The lid of a round pool cleaner carries all its other upper parts, in sun and chlorinated water; 50,000 a year. From the centre axis and pool floor (X across, Y travel, Z up, mm), it meets the tray at z 102 round a lip of radius 187 up to z 106, presses on a filter rim at z 108, and takes 2.5 mm latch pins along Y at x ±179, z 97.5, whose recesses, 51.2 wide, reach in to x ±169.5. It holds a motor pod by bosses at (±55, ±24), z 134; pump shrouds 54 across at (13, 49) and (−13, −49), up to z 151, with a hood over each, screwed to the lid at (40, 30) and (−24, 80), and at (−40, −30) and (24, −80); a cover 182 × 186 standing at z 151, with bosses at (±55, ±78), z 185; a 7 mm light pipe at (−21, 50); and a handle frame on eight bosses at (±93.8, ±28), z 181 and (±68.2, ±112), z 169.6, which may pull with 100 N. Jets leave both ends above z 151, 33 wide.

So many parts hang on the lid that one moulding must place them all. I mould it in ASA, which stands sun and pool water, with 2.5 mm walls.

A flat deck at z 151 carries hoods and cover. From it, hollow cups reach down to the pod's bosses and towers reach up to the cover's, so the wall stays even and every screw has a seat. At each end a channel, wider than the jet, falls away below the outlet. A ridge along each side stands under the handle frame's seats.

The rim is rebated to radius 187.5, which centres it on the tray's lip within 0.5 mm. Sixteen ribs press on the filter rim. A wall round each latch recess also stands on it, or unfiltered water would get in there. The latch lugs hang from the dome, and four slides core their eyes; the rest draws along Z.

CAD program (CadQuery, mm):

```python
"""Upper shell."""

import cadquery as cq
from math import cos, hypot, radians, sin, sqrt, tan

WALL = 2.5
THIN_WALL = 2
RIB = 1.5
DRAFT = 1
LEAST_DRAFT = 0.6
DEEP_DRAFT = 1.5
PLAY = 0.3  # running and slip fits between mouldings
SMALL_PILOT = 2.3
SMALL_CLEAR = 3.3
SMALL_BOSS = 6.5
LARGE_CLEAR = 4
LARGE_BOSS = 7.5
RIM_R, SEAM_Z = 189, 102
DOME_R, DOME_Z, DOME_EDGE_R = 495, 168, 9  # the two wings: radius, apex, rounding to the rim
CROWN_R, CROWN_Z = 320, 199.5  # the top of the ridge
COVER_PLAN = (91, 104, 17)  # half width, radius of the waist, taper toward the ends; the frame follows it
RIDGE_PLAN, RIDGE_Z, FLANK_ANGLE, BLEND_R = (107, 150, 25), 181, 28, 22
INNER_BLEND_R = 27
CHANNEL_HALF, CHANNEL_Z, CHANNEL_LEAN, CHANNEL_TAPER = 53.5, 142.5, 14, 3.5
CHANNEL_FLOOR_R, CHANNEL_FLOOR_Z, CHANNEL_EDGE_R = 1000, 148, 3
DECK_Z, DECK_HALF, DECK_GAP = 151, 90.3, 0.8
REBATE_R = 187.5
CLAMP_RIB_R, CLAMP_RIB_ANGLES = 180, (18, 38, 58, 83)
POD_MOUNT, POD_CUP_D = (55, 24), 8.5
COVER_MOUNT, COVER_MOUNT_Z, TOWER_D = (55, 78), 185, 7
SPRUE_POST_D = 7  # props the middle of the cover
RIDGE_VENT, RIDGE_VENT_Z = 6, 180  # under each rail: lets the air out of the ridge
DECK_HOLE_D, DECK_HOLE_X = 8, 75  # flood and drain the room under the cover; with the vents they let about 4 % of the flow in past the filter
COVER_Z = 199
COVER_HALF = 93
COVER_CORNER_R = 7
COVER_WALL = 3
LIGHT = (-21, 50)
LENS_D = 7
FRAME_SCREW_OUT, FRAME_SCREWS = 6.4, ((28, 3.2), (112, 1.8))  # place along Y, and the seat's depth in the shell
TONGUE_Z = 106
LATCH_X = 179
LATCH_Z = 97.5
LATCH_W = 50
LATCH_T = 2.6
LATCH_FACE = ((186.6, 100), (185.6, 88), (185.2, 76), (186.8, 63), (191, 52))
LATCH_PIN = 2.5
LUG_Y, LUG_T, LUG_FACE, EYE_R = 19.8, 3.2, 4.5, 3  # the latch stops on the lugs' face, above the pin when open and below it when shut
NICHE_X = 169.5
FILTER_T = 2
LID_BOSS_Z = 134
PUMP = (13, 49)
SHROUD_D = 50
HOOD_SCREWS = ((40, 30), (-24, 80))
FILTER_TOP = TONGUE_Z + FILTER_T
NICHE_HALF = LATCH_W / 2 + 2 * PLAY


def slope(angle):
    return tan(radians(angle))


def four(x, y):
    return [(x, y), (-x, y), (-x, -y), (x, -y)]


def two(x, y):
    return [(x, y), (-x, -y)]


def paired(body):
    """The body and its twin, half a turn round Z."""
    return body.union(body.rotate((0, 0, 0), (0, 0, 1), 180))


def copies(body, points):
    """The body at each of the points."""
    placed = [body.val().moved(cq.Location(cq.Vector(*point))) for point in points]
    return cq.Workplane(obj=cq.Compound.makeCompound(placed))


def rod(d, z0, z1):
    return cq.Workplane("XY", origin=(0, 0, min(z0, z1))).circle(d / 2).extrude(abs(z1 - z0))


def post(d, tip, root, draft=DRAFT):
    """A drafted boss or core pin along Z, d across at its tip."""
    (z0, r0), (z1, r1) = sorted([(tip, d / 2), (root, d / 2 + abs(root - tip) * slope(draft))])
    return cq.Workplane(obj=cq.Solid.makeCone(r0, r1, z1 - z0, cq.Vector(0, 0, z0), cq.Vector(0, 0, 1)))


def pilot(d, mouth, end, draft=LEAST_DRAFT):
    """A cored hole, d across a little way in, with a lead-in at its mouth."""
    lead = mouth + (0.3 if end > mouth else -0.3)
    points = [(0, mouth), (d / 2 + 0.3, mouth), (d / 2, lead), (d / 2 - abs(end - lead) * slope(draft), end), (0, end)]
    return cq.Workplane("XZ").polyline(points).close().revolve(360, (0, 0, 0), (0, 1, 0))


def drafted(outline, tip, root, draft=DRAFT):
    """The solid between outline(0) at height tip and the same, grown by the draft, at height root."""
    ends = sorted([(tip, 0), (root, abs(root - tip) * slope(draft))])
    wires = [outline(grow).moved(cq.Location(cq.Vector(0, 0, z))) for z, grow in ends]
    return cq.Workplane(obj=cq.Solid.makeLoft(wires, True))


def pad(x, y, tip, root, draft=DRAFT):
    """A drafted rib, block or pocket, x by y at its tip."""
    (z0, g0), (z1, g1) = sorted([(tip, 0), (root, abs(root - tip) * slope(draft))])
    return (
        cq.Workplane("XY", origin=(0, 0, z0))
        .rect(x + 2 * g0, y + 2 * g0)
        .workplane(offset=z1 - z0)
        .rect(x + 2 * g1, y + 2 * g1)
        .loft(ruled=True)
    )


def half_width(y, out, plan=COVER_PLAN):
    """Half the width at y of the outline that lies out beyond the plan."""
    waist, radius, taper = plan
    r, a = radius + out, radians(taper)
    return waist - radius + (sqrt(r * r - y * y) if abs(y) < r * sin(a) else r / cos(a) - abs(y) * tan(a))


def barrel(out, half, corner=0, plan=COVER_PLAN):
    bend = (plan[1] + out) * sin(radians(plan[2]))
    outline = cq.Workplane("XY").moveTo(half_width(-half, out, plan), -half)
    for side in (1, -1):
        p = [(side * half_width(y, out, plan), side * y) for y in (-half, -bend, 0, bend, half)]
        outline = outline.lineTo(*p[1]).threePointArc(p[2], p[3]).lineTo(*p[4]).lineTo(-p[0][0], -p[0][1])
    wire = outline.close().val()
    if corner > 0:
        face = cq.Face.makeFromWires(wire)
        wire = face.fillet2D(corner, [v for v in face.Vertices() if abs(v.Y) > half - 0.01]).outerWire()
    return wire


def cap_z(radius, apex, r):
    return apex - radius + sqrt(radius**2 - r**2)


def cap(radius, apex, reach, foot, edge=0):
    """A spherical cap on a cylinder."""
    middle = cq.Plane(origin=(0, 0, apex - radius), xDir=(0, 0, -1), normal=(0, 1, 0))
    body = rod(2 * reach, foot, apex + 1).intersect(cq.Workplane(middle).sphere(radius))
    return body.edges(">Z").fillet(edge) if edge else body


def channel(inset):
    """The room of the jet channel on the +Y side."""
    def section(z):
        back = DECK_HALF - inset - (z - DECK_Z) * slope(DRAFT)
        half = lambda y: CHANNEL_HALF + inset + (z - CHANNEL_Z) * slope(CHANNEL_LEAN) - (y - COVER_HALF) * slope(CHANNEL_TAPER)
        points = [(side * half(y), y, z) for side, y in ((1, back), (1, RIM_R + 10), (-1, RIM_R + 10), (-1, back))]
        return cq.Wire.makePolygon([cq.Vector(*point) for point in points], close=True)

    floor = cap(CHANNEL_FLOOR_R - inset, CHANNEL_FLOOR_Z - inset, RIM_R + (20 if inset else -0.45), SEAM_Z, 0 if inset else CHANNEL_EDGE_R)
    return cq.Workplane(obj=cq.Solid.makeLoft([section(SEAM_Z + 22), section(COVER_Z)], True)).cut(floor)


def shell_form(inset, blend):
    """The dome with its ridge, channels and sunken deck, inset from the skin."""
    foot = SEAM_Z - inset
    flank = lambda z: (RIDGE_Z - z) * slope(FLANK_ANGLE) - inset / cos(radians(FLANK_ANGLE))
    on_dome = lambda p: abs((p - cq.Vector(0, 0, DOME_Z - DOME_R)).Length - DOME_R + inset) < 0.01

    def at_ridge_foot(edge):
        p = edge.positionAt(0.5)
        return on_dome(p) and abs(abs(p.x) - half_width(p.y, flank(p.z), RIDGE_PLAN)) < 0.05

    def at_rim(edge):
        p = edge.positionAt(0.5)
        return hypot(p.x, p.y) > RIM_R - inset - 1.5 and p.z > SEAM_Z + 20

    gap = DECK_GAP + inset
    ridge = drafted(lambda grow: barrel(flank(190) + grow, RIM_R + 44, plan=RIDGE_PLAN), 190, SEAM_Z + 3, FLANK_ANGLE)
    deck = drafted(lambda grow: barrel(gap + grow, COVER_HALF + gap + grow, COVER_CORNER_R + gap + grow), DECK_Z - inset, COVER_Z, LEAST_DRAFT)
    return (
        cap(DOME_R - inset, DOME_Z - inset, RIM_R + 36, foot)
        .union(ridge)
        .edges().filter(at_ridge_foot).fillet(blend)
        .intersect(post(2 * (RIM_R - inset - 100 * slope(DEEP_DRAFT)), SEAM_Z + 100, foot, DEEP_DRAFT))
        .intersect(cap(CROWN_R - inset, CROWN_Z - inset, RIM_R + 1, foot - 1))
        .edges().filter(at_rim).fillet(DOME_EDGE_R - inset)
        .cut(deck)
        .cut(paired(channel(inset)))
    )


def shell_middle():
    """The same, up to the middle of the wall."""
    return shell_form(WALL / 2, BLEND_R + WALL / 2)


def frame_seats():
    """Where the handle frame's bosses stand on the shell."""
    seats = [(half_width(y, FRAME_SCREW_OUT), y, depth) for y, depth in FRAME_SCREWS]
    return [(*at, round(cap_z(CROWN_R, CROWN_Z, hypot(x, y)) - depth, 1)) for x, y, depth in seats for at in four(x, y)]


def ridge_vent():
    return pad(RIDGE_VENT, RIDGE_VENT, RIDGE_VENT_Z, COVER_Z).translate((COVER_PLAN[0] + RIDGE_VENT / 2 + PLAY, 0, 0))


def hood_screws():
    return [at for screw in HOOD_SCREWS for at in two(*screw)]


def latch_lug():
    """One hinge lug, hanging from the dome; the eye's axis runs along Y. Its heel keeps the latch from swinging in past shut."""
    top, web, face, back = SEAM_Z + 40, SEAM_Z + 3.5, LATCH_X + LUG_FACE, LATCH_X - EYE_R
    heel, foot = LATCH_FACE[1][0] - LATCH_T - 0.02, LATCH_FACE[1][1]
    lean = face + (web - LATCH_Z) * slope(LEAST_DRAFT)
    points = [(back, LATCH_Z - 2), (heel - 2, foot), (heel, foot), (face, LATCH_Z), (lean, web), (RIM_R, web), (RIM_R, top), (back - 1, top)]
    eye = cq.Workplane("XZ", origin=(LATCH_X, 0, LATCH_Z)).circle((LATCH_PIN + PLAY) / 2).extrude(LUG_T, both=True)
    return (
        cq.Workplane("XZ")
        .polyline(points)
        .close()
        .extrude(LUG_T, both=True)
        .intersect(pad(30, LUG_T - 0.1, foot - 1, top, draft=LEAST_DRAFT).translate((LATCH_X, 0, 0)))
        .cut(eye)
    )


def latch_screen():
    """A wall round the latch's recess. It stands on the filter's rim, so that no water reaches the pumps that way."""
    top, back, half = SEAM_Z + 50, NICHE_X - 2 * PLAY, NICHE_HALF + 2 * PLAY
    taper, thick = (top - FILTER_TOP) * slope(LEAST_DRAFT), RIB - 0.3
    return (
        pad(40 + 2 * thick, 2 * (half + thick), FILTER_TOP, top, draft=LEAST_DRAFT)
        .cut(pad(40 - 2 * taper, 2 * (half - taper), top, FILTER_TOP, draft=LEAST_DRAFT))
        .translate((back + 20, 0, 0))
    )


def make_inside():
    """Ribs that clamp the filter's rim, the latches' lugs and screens, and cups for the handle frame's bosses."""
    inside = latch_screen().union(copies(latch_lug(), [(0, LUG_Y), (0, -LUG_Y)]))
    rib = pad(10, RIB - 0.3, FILTER_TOP, SEAM_Z + 50, draft=LEAST_DRAFT).translate((CLAMP_RIB_R + 5, 0, 0))
    for a in CLAMP_RIB_ANGLES:
        for side in (1, -1):
            inside = inside.union(rib.rotate((0, 0, 0), (0, 0, 1), side * a))
    return (
        paired(inside)
        .union(copies(post(SMALL_BOSS + PLAY + 2 * RIB, -WALL, 6, 2), frame_seats()))
        .intersect(shell_middle().union(rod(2 * (RIM_R - 2), LATCH_Z - 10, SEAM_Z)))
    )


def make_upper_shell():
    under = DECK_Z - WALL
    shell = (
        shell_form(0, BLEND_R)
        .cut(shell_form(WALL, INNER_BLEND_R))
        .cut(pilot(2 * REBATE_R, SEAM_Z, FILTER_TOP + PLAY, DRAFT))  # takes the tray's tongue
        .union(make_inside())
    )

    # cups that reach down to the pod
    cup = post(POD_CUP_D + 2 * THIN_WALL, LID_BOSS_Z - 2, under, DEEP_DRAFT)
    cup_core = (
        post(POD_CUP_D, LID_BOSS_Z + WALL, DECK_Z, DEEP_DRAFT)
        .union(rod(LARGE_CLEAR, LID_BOSS_Z, DECK_Z))
        .union(post(LARGE_BOSS + PLAY, LID_BOSS_Z, LID_BOSS_Z - 2, 10))
    )
    shell = shell.union(copies(cup, four(*POD_MOUNT))).cut(copies(cup_core, four(*POD_MOUNT)))

    # towers that reach up to the cover
    tower = post(TOWER_D + 2 * THIN_WALL, COVER_MOUNT_Z, DECK_Z)
    tower_core = post(TOWER_D, COVER_MOUNT_Z - WALL, under).union(rod(SMALL_CLEAR, under, COVER_Z))
    shell = shell.union(copies(tower, four(*COVER_MOUNT))).cut(copies(tower_core, four(*COVER_MOUNT)))

    shell = (
        shell
        .union(post(SPRUE_POST_D + 2 * WALL, COVER_Z - COVER_WALL - PLAY, DECK_Z, DEEP_DRAFT))
        .cut(post(SPRUE_POST_D, COVER_Z - COVER_WALL - PLAY - 3, under, DEEP_DRAFT))
        .union(copies(post(SMALL_BOSS, DECK_Z - 10, under), hood_screws()))
        .cut(copies(pilot(SMALL_PILOT, DECK_Z, DECK_Z - 8.2), hood_screws()))
        .cut(copies(post(SHROUD_D + 2 * THIN_WALL + 2 * PLAY, DECK_Z, under, 10), two(*PUMP)))
        .cut(copies(rod(LENS_D + 2 * PLAY, under, DECK_Z), [LIGHT]))
        .cut(copies(rod(DECK_HOLE_D, under, DECK_Z), two(DECK_HOLE_X, 0)))
        .cut(paired(ridge_vent()))
    )
    seat = post(SMALL_BOSS + PLAY, 0, 6, 3).union(rod(SMALL_CLEAR, -WALL, 0))
    return shell.cut(copies(seat, frame_seats()))


result = make_upper_shell()
```
